On the side of a robot's lower arm, a round recess 144 mm across gives access to the shoulder's screws and a grease nipple, all of which lie below its rim, and it needs a lid that keeps cutting dust out and comes off for greasing. The milled face round the recess is about 200 mm in diameter and has four M4 threads on a 163 mm circle, at 45° to the arm's length. The lid swings with the arm but carries no load; 120 a year.

Nothing presses on this lid and nothing stands out of the recess, so a flat disc does the job. It is laser-cut from 2 mm aluminium 5052-H32 and powder coated; a dished or moulded lid would need a tool for no gain.

The diameter is 178 mm. That laps the recess by 17 mm all round and leaves 7.5 mm from each screw's centre to the edge, while the disc stays inside the milled face and lies flat. Four holes of 4.5 mm on the 163 mm circle take M4 screws with low button heads, so little stands out as the arm swings. There is no gasket: the flat joint keeps out dust, but I don't count on it against a jet of water.

CAD program (build123d, mm):

```python
"""Shoulder cap."""

import math
from build123d import *

CENTRE = ((0, 0),)
CLEAR = {3: 3.4, 4: 4.5, 5: 5.5, 6: 6.6, 8: 9, 10: 11, 12: 13.5, 16: 17.5}


def polar(radius, angle):
    return radius * math.cos(math.radians(angle)), radius * math.sin(math.radians(angle))


def ring(pcd, count, start=0):
    return tuple(polar(pcd / 2, start + 360 * k / count) for k in range(count))


J2_CAP = 178
J2_CAP_HOLES = ring(163, 4, 45)


def holes(size, spots=CENTRE):
    """Cuts round holes of a diameter, or windows (width, height, radius), out of the sketch that is being drawn."""
    with Locations(*spots):
        if isinstance(size, tuple):
            RectangleRounded(size[0], size[1], min(size[2], min(size[:2]) / 2 - 0.001), mode=Mode.SUBTRACT)
        else:
            Circle(size / 2, mode=Mode.SUBTRACT)


CAP_T = 2
d = J2_CAP
spots = J2_CAP_HOLES

with BuildPart() as cap:
    with BuildSketch():
        Circle(d / 2)
        holes(CLEAR[4], spots)
    extrude(amount=CAP_T)

result = cap.part
```
